Design the floor of a low indoor parcel robot; 1,000 a year. Datum: plate centre, x rearward, mm. Its top lies 21.5 above the deck.

Skirts leave room for ends of radius 360 about the datum, sides at ±245 and corners of radius 125. Beside the wheels they turn in, and fill x ±67 to ±71 outboard of y 221.

4 mm rivets: rails at y ±191, x ±50, ±125, ±200; bulkheads at x ±224, y ±75, ±150.

M4: cover posts (−80,±235), (105,±235), (−241,±228), (300,±181); skirts (±135,±227), (±271,±202), (±342,0); tag reader, 50 square, (±43,0); track sensors (±224,±45).

M3 boards: 120x100 plus centre at (135,0); 110x60 at (−120,−143); 130x66 at (138,±141), (−125,141).

Passing through: castors sweeping 97 mm circles at (±292,±80), the rear pair shifting 3 fore and aft; wheel mounts, x ±64, outboard of y 207, shifting likewise; the 3.2 kg battery on its tray, 156x174 at (−133,0), hung from M5 screws at ±45, ±98 from its centre.

Nearly everything here is a flat pattern of holes, so I cut it by laser from 2.5 mm 5052-H32 and bend nothing. The rails and bulkheads riveted on top give the stiffness.

The outline has end radii of 358 mm and a width of 486 mm, which leaves 2 mm to the skirts. The front castor wells are 102 mm across. The rear ones are 106 mm, because those castors shift. That leaves a rim of only about 3 mm outside the rear wells. It closes the outline but carries nothing.

The wheel bays are 144 mm long, 8 mm clear of the mounts at each end and 1 mm clear of the skirts where they turn in. The battery opening is 158 x 177 mm, and the reader's is 70 x 66 mm, to keep metal away from its aerial.

Skirt, reader and hatch screws get self-clinching nuts, and boards get pressed standoffs, so nobody has to hold a nut. Outlines and openings that a hand can enter are chamfered 0.3 mm on both faces.

The part in CadQuery (millimetres):

```python
"""Base plate. x and y run from its centre; z = 0 is the deck."""

import math
import cadquery as cq

BODY_R = 365  # both ends are arcs about the middle of the drive axle
BODY_W = 500
CORNER_R = 130
POCKET_INSET = 15
POCKET_XS = (-80, 105)
FRONT_POCKET_ANGLE, REAR_POCKET_ANGLE = 20, 58  # round the corner, from the side
TAB_INSET = 23
TAB_X = 135
TAB_ANGLE = 40
RIVET_LINE = 16
RIVET_HOLE = 4.2
EDGE_BREAK = 0.3  # the chamfer, on the outline and on openings longer than a finger is wide
BASE_Z, BASE_T, BASE_INSET, WHEEL_BAY_W = 19, 2.5, 7, 144
RAIL_Y = 207
RAIL_RIVET_XS = (-200, -125, -50, 50, 125, 200)
BULKHEAD_X = 240
BULKHEAD_RIVET_YS = (-150, -75, 75, 150)
CLINCH = {4: (5.4, 7.9, 2), 5: (6.4, 8.7, 2)}  # hole, body, height
WHEEL_W = 30
CASTOR_X, CASTOR_Y = 292, 80
CASTOR_WELL_D = 102
REAR_WELL_D, REAR_WELL_X = 106, 291  # the rear pair shifts fore and aft
BATTERY_X = -133
HATCH = (158, 177)
HATCH_SCREW_PITCH = (90, 196)
READER_SCREW_X = 43
READER_OPENING = (70, 66)
TRACK_SCREW_Y = 45
BOARD_EDGE = 5
POWER_BOARD, POWER_AT = (130, 110), (135, 0)
CONTROL_BOARD, CONTROL_AT = (120, 70), (-120, -143)
DRIVER_BOARD, DRIVERS_AT = (140, 76), [(138, -141), (138, 141), (-125, 141)]
CLEAR = {3: 3.4, 4: 4.5, 5: 5.5, 6: 6.6}
BOTH = (-1, 1)


def on_corner(end, side, angle, inset):
    """x, y and the outward heading of a point that lies so far inside a corner of the body."""
    y = BODY_W / 2 - CORNER_R
    x = math.sqrt((BODY_R - CORNER_R) ** 2 - y**2)
    u, v = end * math.sin(math.radians(angle)), side * math.cos(math.radians(angle))
    return end * x + (CORNER_R - inset) * u, side * y + (CORNER_R - inset) * v, math.degrees(math.atan2(v, u))


def board_holes(size, at=(0, 0)):
    return [(at[0] + i * (size[0] / 2 - BOARD_EDGE), at[1] + j * (size[1] / 2 - BOARD_EDGE)) for i in BOTH for j in BOTH]


POCKETS = [(x, s * (BODY_W / 2 - POCKET_INSET), s * 90) for x in POCKET_XS for s in BOTH]
POCKETS += [on_corner(end, s, angle, POCKET_INSET) for end, angle in ((-1, FRONT_POCKET_ANGLE), (1, REAR_POCKET_ANGLE)) for s in BOTH]
TABS = [(end * TAB_X, s * (BODY_W / 2 - TAB_INSET), s * 90) for end in BOTH for s in BOTH]
TABS += [on_corner(end, s, TAB_ANGLE, TAB_INSET) for end in BOTH for s in BOTH]
TABS += [(end * (BODY_R - TAB_INSET), 0, 90 - 90 * end) for end in BOTH]
FLOOR_RIVETS = [(x, s * (RAIL_Y - RIVET_LINE)) for s in BOTH for x in RAIL_RIVET_XS]
FLOOR_RIVETS += [(end * (BULKHEAD_X - RIVET_LINE), y) for end in BOTH for y in BULKHEAD_RIVET_YS]
POWER_HOLES = [*board_holes(POWER_BOARD), (0, 0)]
STANDOFFS = [(POWER_AT[0] + x, POWER_AT[1] + y) for x, y in POWER_HOLES] + board_holes(CONTROL_BOARD, CONTROL_AT)
STANDOFFS += [p for at in DRIVERS_AT for p in board_holes(DRIVER_BOARD, at)]
CASTORS = [(end * CASTOR_X, s * CASTOR_Y) for end in BOTH for s in BOTH]
HATCH_SCREWS = [(i * HATCH_SCREW_PITCH[0] / 2, j * HATCH_SCREW_PITCH[1] / 2) for i in BOTH for j in BOTH]
TRACK_SENSORS = [(end * (BULKHEAD_X - RIVET_LINE), 0) for end in BOTH]
TRACK_SCREWS = [(x, s * TRACK_SCREW_Y) for x, _ in TRACK_SENSORS for s in BOTH]


def plan(workplane, inset):
    """The body's outline, drawn so far inside its skin."""
    r, w = BODY_R - inset, BODY_W / 2 - inset
    x, y, _ = on_corner(1, 1, 0, CORNER_R)  # the centre of a corner
    k = r / (BODY_R - CORNER_R)
    return (
        workplane.moveTo(-x, w)
        .lineTo(x, w)
        .tangentArcPoint((k * x, k * y), relative=False)
        .threePointArc((r, 0), (k * x, -k * y))
        .tangentArcPoint((x, -w), relative=False)
        .lineTo(-x, -w)
        .tangentArcPoint((-k * x, -k * y), relative=False)
        .threePointArc((-r, 0), (-k * x, k * y))
        .tangentArcPoint((-x, w), relative=False)
        .close()
    )


def opening(length, width, radius, at=(0, 0)):
    """A cutter for a rounded rectangular opening through the plate."""
    return cq.Workplane("XY", origin=(*at, BASE_Z)).box(length, width, 4 * BASE_T).edges("|Z").fillet(radius)


# the plate hangs from its top face, where the holes start
base = plan(cq.Workplane("XY", origin=(0, 0, BASE_Z + BASE_T)), BASE_INSET).extrude(-BASE_T)
for s in BOTH:
    base = base.cut(opening(WHEEL_BAY_W, 2 * WHEEL_W, 3, (0, s * (RAIL_Y + WHEEL_W))))
base = (
    base.cut(opening(*READER_OPENING, 6))
    .cut(opening(*HATCH, 2, (BATTERY_X, 0)))
    .pushPoints(CASTORS[:2])
    .hole(CASTOR_WELL_D)
    .pushPoints([(REAR_WELL_X, s * CASTOR_Y) for s in BOTH])
    .hole(REAR_WELL_D)
)

# only the outline and the large openings are chamfered, so the small holes come after
base = base.faces("|Z").edges().chamfer(EDGE_BREAK)

for points, diameter in (
    (FLOOR_RIVETS + STANDOFFS, RIVET_HOLE),
    ([p[:2] for p in POCKETS] + TRACK_SCREWS, CLEAR[4]),
    ([p[:2] for p in TABS] + [(s * READER_SCREW_X, 0) for s in BOTH], CLINCH[4][0]),
    ([(BATTERY_X + x, y) for x, y in HATCH_SCREWS], CLINCH[5][0]),
):
    base = base.pushPoints(points).hole(diameter)

result = base
```
